Below the base of a 400 V circuit breaker, three copper bars run down to the cable lugs. They need steadying near their ends, against earthed uprights.

- Datum: x from the middle bar, y back from the uprights' front faces, z up from the bars' lower ends.
- Bars 35 wide at x 0 and ±65, front faces at y 6, tapped M6 at z 73. Above that they bend forward over this part, with an inner radius of 7.2 and their undersides at z 88.
- Uprights 21 wide at x ±111, tapped M4 at z 76.
- A 30 kA fault pushes neighbouring bars apart with 12.2 kN per metre; this part answers for about 78 mm of bar.
- At least 12.5 mm of creepage between bars and to earth.
- Bars may run 70 K above the room.
- Width no more than 250 mm.
- 4,000 a year.

The fault force is 12,200 × 0.078 = 950 N, across the row of bars. It acts at the pads' backs, 10 mm behind the strip's middle, so it pulls and bends the 24 × 8 mm section: 950 / 192 + 950 × 10 / 256 = 42 MPa, without help from the uprights. Bakelite bears about 70 MPa in bending. A strip of 6 mm would come to 950 / 144 + 950 × 9 / 144 = 66 MPa, and the 6% left is too little for a brittle material. The pads' roots have a radius of 2 mm, which keeps the peak there to about 1.4 × 42 = 59 MPa; sharp corners would at least double the 42 MPa, and even the 8 mm strip could crack.

Bakelite insulates, keeps its shape on a hot bar and is cheap to press. The strip is 245 mm long. Its front is flat; three pads, 35 × 15 mm, stand 6 mm proud at the back to reach the bars, which lie that far behind the uprights' front faces. M6 screws, 20 mm long, pass through 14 mm of material at each pad; the M4 screws at the uprights are 12 mm long.

From a bar's edge to the nearest upright the surface path is 100.5 - 82.5 = 18 mm, and between bars it is 30 mm, so no creepage ribs are needed. The sides have 1° of draft and the holes are moulded, which leaves no drilling.

CAD program (build123d, mm):

```python
"""Bar support. Steadies the three lower bars; its seat on the uprights is y = 0."""

from build123d import *

SIDES = (-1, 1)
CLEAR = {2.5: 2.9, 3: 3.4, 4: 4.5, 5: 5.5, 6: 6.6, 8: 9}
DRAFT = 1
SEAT_DRAFT = 0.5
HALF_WIDTH = 122.5
BASE_BACK = 158
UPRIGHT_X = 111
SUPPORT_T, SUPPORT_SCREW_Z, SUPPORT_BOLT_Z, PAD_ROOT_R = 8, 76, 73, 2
SUPPORT_RIM = [(HALF_WIDTH, 86.5, 1), (HALF_WIDTH, 69.5, 1), (107, 69.5, 2), (101, 62.5, 2)]  # its right half
POLE_PITCH = 65
POLES = [-POLE_PITCH, 0, POLE_PITCH]
BAR_W = 35
LOWER_TAIL = 164


def rounds(plane, diameter, length, *points, mode=Mode.SUBTRACT, taper=0):
    """Bores, or bosses, from a plane along its normal."""
    with BuildSketch(plane) as circles:
        with Locations(*points):
            Circle(diameter / 2)
    extrude(circles.sketch, length, taper=taper, mode=mode)


def cored(plane, diameter, length, *points):
    """Moulded holes that widen from this plane toward the root of their pins."""
    rounds(plane, diameter, length, *points, taper=-SEAT_DRAFT)


def outline(*corners):
    """A face through corners (u, v), or (u, v, radius) where they are rounded."""
    points = [c[:2] for c in corners]
    area = sum(a[0] * b[1] - a[1] * b[0] for a, b in zip(points, points[1:] + points[:1]))
    with BuildSketch() as face:
        Polygon(*(points if area > 0 else points[::-1]), align=None)
        for u, v, radius in (c for c in corners if len(c) == 3):
            fillet(face.vertices().sort_by_distance((u, v, 0))[0], radius)
    return face.sketch


def facing_front(y):
    """The plane of (x, z) at this depth; its normal points at the operator."""
    return Plane.XZ.offset(-y)


with BuildPart() as support:
    extrude(facing_front(0) * outline(*SUPPORT_RIM, *[(-x, z, r) for x, z, r in SUPPORT_RIM[::-1]]), SUPPORT_T, taper=DRAFT)
    with BuildSketch(facing_front(0)):  # pads
        with Locations(*[(x, SUPPORT_BOLT_Z) for x in POLES]):
            RectangleRounded(BAR_W, 15, 2)
    extrude(amount=BASE_BACK - LOWER_TAIL, taper=DRAFT)
    roots = support.faces().filter_by(Plane.XZ).sort_by(Axis.Y)[1].inner_wires()  # where the pads stand on the strip's back
    fillet([edge for root in roots for edge in root.edges()], PAD_ROOT_R)  # the stress of a fault peaks here
    cored(facing_front(0), CLEAR[4], SUPPORT_T, *[(s * UPRIGHT_X, SUPPORT_SCREW_Z) for s in SIDES])
    for length in (SUPPORT_T, BASE_BACK - LOWER_TAIL):
        cored(facing_front(0), CLEAR[6], length, *[(x, SUPPORT_BOLT_Z) for x in POLES])

result = support.part
```
